Background: the moving, sharp half of one-handed shears for live stems up to 20 mm. Datum: pivot axis; its front face, z = 0, slides on the fixed jaw.

- The jaw's counter edge has corners (6.5, 12.5), (-12, 15), (-20.5, 32), (-16.5, 49), (-10.5, 60.5), the first three rounded to about 20 mm and the fourth to 54. Closed, the edges overlap throughout.
- Pivot journal: 10.95 mm across, 2.7 long.
- Handle: 4 mm rivets at (-22.1, -18.5) and (-15.8, -27.7). It houses the tang down to y = -48, where it spans x = -28 to -12. It brings 400 N at (-22, -90).
- A hardened lock foot, 15 × 6.6 mm, lies lengthwise on a line at -52° from the pivot. Centred 17.5 mm out, it must hold the blade shut, yet allow 1.7° of further closing. Centred 24.5 mm out, it must stop the blade at 35° clockwise, against 1.9 kN.
- No rust from sap; 200,000 yearly.

Sap and a thin edge call for hardenable stainless steel: 420, 3 mm thick, at about 54 HRC. The blade is blanked, hardened and ground.

The single 23° bevel, 3 / tan 23° ≈ 7 mm wide, is at the rear, so the wood presses the flat face against the jaw. The edge is convex, mainly two arcs of 30 and 54 mm, and crosses the counter edge at one point at a time.

The bore is 11 mm, for 0.05 mm of play on the journal. Behind it the heel has a notch 7.5 mm wide for the 6.6 mm lock foot. One wall touches the foot; the 0.9 mm on the other side allows the extra closing.

Next to the notch, a shoulder meets the foot's side at 35°. It rises from a 3 mm radius, because it takes the 1.9 kN. The tang tapers downward so it can be wedged into the handle. The lower rivet hole leaves only 2 mm of steel beside it, which is the blade's weak spot.

CAD program (CadQuery, mm):

```python
"""Blade. Flat toward the hook, with one bevel at the rear."""

from math import cos, radians, sin, tan
import cadquery as cq

OPEN = 35
BORE = 11
LOCK_WAY = -52
SHOE_W = 6.6
NOTCH_FLOOR, NOTCH_PLAY, TOOTH, SHOULDER = 9.5, 0.9, 15.9, 21.7  # the blade's heel, along the slot
SHOULDER_ROOT, ROOT_R = 14, 3  # the shoulder rises from a wide radius, as it takes the blow when the tool flies open


def lock(along, across=0, turn=0):
    """A point measured along the lock's slot and across it, turned about the pivot."""
    a = radians(LOCK_WAY + turn)
    return along * cos(a) - across * sin(a), along * sin(a) + across * cos(a)


BLADE_T, BEVEL = 3, 23  # the bevel is at the rear
EDGE = [(-11.5, 62.7, 0), (-19, 48.5, 54), (-23, 30, 30), (-14.2, 2, 5), (-26, 1, 0)]  # crosses the hook at one point from throat to tip
BLADE_TANG = [(-33.5, -13.5, 2), (-21.5, -45.3, 2), (-16, -45.7, 2), (-15.5, -34, 4)]
WALL = SHOE_W / 2
HEEL = [(*lock(TOOTH + 1.5, -WALL - NOTCH_PLAY), 1), (*lock(NOTCH_FLOOR, -WALL - NOTCH_PLAY), 1.5), (*lock(NOTCH_FLOOR, WALL), 1),
        (*lock(TOOTH, WALL), 0.6), (*lock(SHOULDER_ROOT, WALL, OPEN), ROOT_R),
        (*lock(SHOULDER, WALL, OPEN), 0.8)]  # the lock's notch, and the shoulder that stops the opening on the shoe
BLADE = [(-14.3, 58.8, 0.5), (-19.5, 48.5, 54), (-23.6, 30, 30), (-14.3, 0.7, 8), (-17.5, -6, 3), *BLADE_TANG, (-11.7, -31, 3),
         (-11.7, -26, 3), (-6, -19.5, 15), *HEEL, (12.7, 7.3, 40), (-4.5, 34, 65), (-7.9, 49.5, 33), (-10.9, 56.4, 8)]
RIVETS = [(-22.1, -18.5), (-15.8, -27.7)]
RIVET_HOLE = 4.2


def bend(before, corner, after):
    """Start, middle and end of the arc that rounds a corner."""
    point, radius = cq.Vector(*corner[:2]), corner[2]
    back = (cq.Vector(*before[:2]) - point).normalized()
    ahead = (cq.Vector(*after[:2]) - point).normalized()
    half = back.getAngle(ahead) / 2
    reach = radius / tan(half)
    middle = point + (back + ahead).normalized() * (radius / sin(half) - radius)
    return [(p.x, p.y) for p in (point + back * reach, middle, point + ahead * reach)]


def rounded(corners, close=True):
    """The line through corners, each rounded to its radius."""
    if close:
        corners = [corners[-1], *corners, corners[0]]
    bends = [bend(*three) for three in zip(corners, corners[1:], corners[2:])]
    line = cq.Workplane("XY").moveTo(*(bends[-1][2] if close else corners[0][:2]))
    for start, middle, end in bends:
        line = line.lineTo(*start).threePointArc(middle, end)
    return line.close() if close else line.lineTo(*corners[-1][:2]).wire()


path, slope = rounded(EDGE, close=False), tan(radians(BEVEL))
blade = (
    rounded(BLADE)
    .moveTo(0, 0).circle(BORE / 2)
    .pushPoints(RIVETS).circle(RIVET_HOLE / 2)
    .extrude(-BLADE_T)
)

start = cq.Vector(*EDGE[0][:2])
along = cq.Vector(*EDGE[1][:2]) - start
bevel = (
    cq.Workplane(cq.Plane(origin=start, xDir=cq.Vector(0, 0, 1).cross(along), normal=along))
    .polyline([(-1, slope), (-1, -BLADE_T - 0.1), ((BLADE_T + 0.1) / slope, -BLADE_T - 0.1)])
    .close()
    .sweep(path, transition="transformed")
)

result = blade.cut(bevel)
```
